- Holds the two battery leads of a camera drone on its circuit board, so that a tug at the plug doesn't reach their solder joints.
- Leads: soft insulation, 6.5 mm across, side by side with centres 6.9 mm apart, lying on the board's upper face.
- Board: 2 mm thick, with two 2.9 mm clearance holes 24 mm apart, one each side of the leads. M2.5 × 8 screws come from below.
- Load: the pack is unplugged several times a day; allow for a 50 N pull along the leads.
- Dry, air at 0 to 40 °C, beside live copper. The leads are 8 AWG and carry 110 A in hover, 180 A for seconds, so they run warmer than the air.
- 2,000 a year.

The leads must be squeezed without being cut, next to live pads, so the grip is an insulator: moulded acetal, which also holds a thread.

It is a bridge 30 × 6 mm and 8.5 mm high. The tunnel is 17 mm wide, so both leads lie in it freely, but only 5.9 mm high, so the screws press each lead by 0.6 mm. The roof over it is 2.6 mm thick. Sharp edges at the tunnel's two mouths would press 0.6 mm into the soft insulation, and each tug would drag it over them. So the roof has a 1 mm round at each mouth. It rises 0.8 mm before it meets the outer wall, more than the 0.6 mm squeeze, so a lead that lies along the board leaves the roof clear of any edge. The half of the mould that forms the tunnel forms the rounds too. They leave 3.8 mm of the roof's 5.8 mm flat, and so less to hold the leads by, which the test at 50 N has to cover.

The screws come from below, so the grip itself is the nut. Through a 2 mm board, an M2.5 × 8 screw has 6 mm of thread in the plastic. The holes are moulded 1.9 mm wide, narrowing to 1.75 mm, then drilled to 2.05 mm and tapped.

Outer walls have 1° of draft and the tunnel 2°, both opening toward the board, so a plain two-part mould makes it. In hover each metre of lead gives off about 25 W (110² A² × 0.0021 Ω), which warms it by some tens of degrees, and warm acetal creeps. Its hold at 50 N is to be tested, with the leads as hot as a full flight makes them.

The model, in FreeCAD:

```python
"""Cord grip."""

import math
import FreeCAD as App
import Part
from FreeCAD import Vector

PZ = Vector(0, 0, 1)
CORD_SCREW = 12
CORD_SIZE = (30, 6, 8.5)
CORD_SQUEEZE = 0.6
CORD_ROUND = 1  # at the tunnel's mouths; it must rise further than the squeeze
MAIN_LEAD = 6.5


def rod(d, start, way, length):
    return Part.makeCylinder(d / 2, length, start, way)


def drafted(half, length, depth, angle):
    """A bar along y, centred on the origin, whose two long walls lean in from this half width."""
    top = half - depth * math.tan(math.radians(angle))
    y = -length / 2
    corners = [Vector(-half, y, 0), Vector(half, y, 0), Vector(top, y, depth), Vector(-top, y, depth)]
    face = Part.Face(Part.makePolygon(corners + corners[:1]))
    return face.extrude(Vector(0, length, 0))


def cord_way():
    """The tunnel, with a round on the roof's edge at each mouth, so that a tug drags the leads over no sharp edge."""
    long, wide, high = CORD_SIZE
    edge = wide / 2 - 0.1  # just outside the drafted wall over the tunnel
    way = drafted(MAIN_LEAD + 2, 2 * wide, high, 2)
    bottom = MAIN_LEAD - CORD_SQUEEZE
    roof = Part.makeBox(long, 2 * edge, high + 2 - bottom, Vector(-long / 2, -edge, bottom))
    mouths = [e for e in roof.Edges if abs(e.CenterOfMass.z - bottom) < 0.01 and abs(e.Length - long) < 0.01]
    return way.cut(roof.makeFillet(CORD_ROUND, mouths))


def cord_grip_moulding():
    long, wide, high = CORD_SIZE
    r = wide / 2
    x = long / 2 - r
    top = r - high * math.tan(math.radians(1))
    body = drafted(r, 2 * x, high, 1).rotated(Vector(0, 0, 0), PZ, 90)
    ends = []
    for i in (1, -1):
        end = Part.makeCone(r, top, high, Vector(0, 0, 0), PZ, 180)
        end = end.rotated(Vector(0, 0, 0), PZ, -90 * i)
        ends.append(end.translated(Vector(i * x, 0, 0)))
    return body.multiFuse(ends).removeSplitter().cut(cord_way())


p = cord_grip_moulding()
for i in (1, -1):
    p = p.cut(rod(2.5, Vector(i * CORD_SCREW, 0, 0), PZ, CORD_SIZE[2]))

result = p.removeSplitter()
Part.show(result)
```
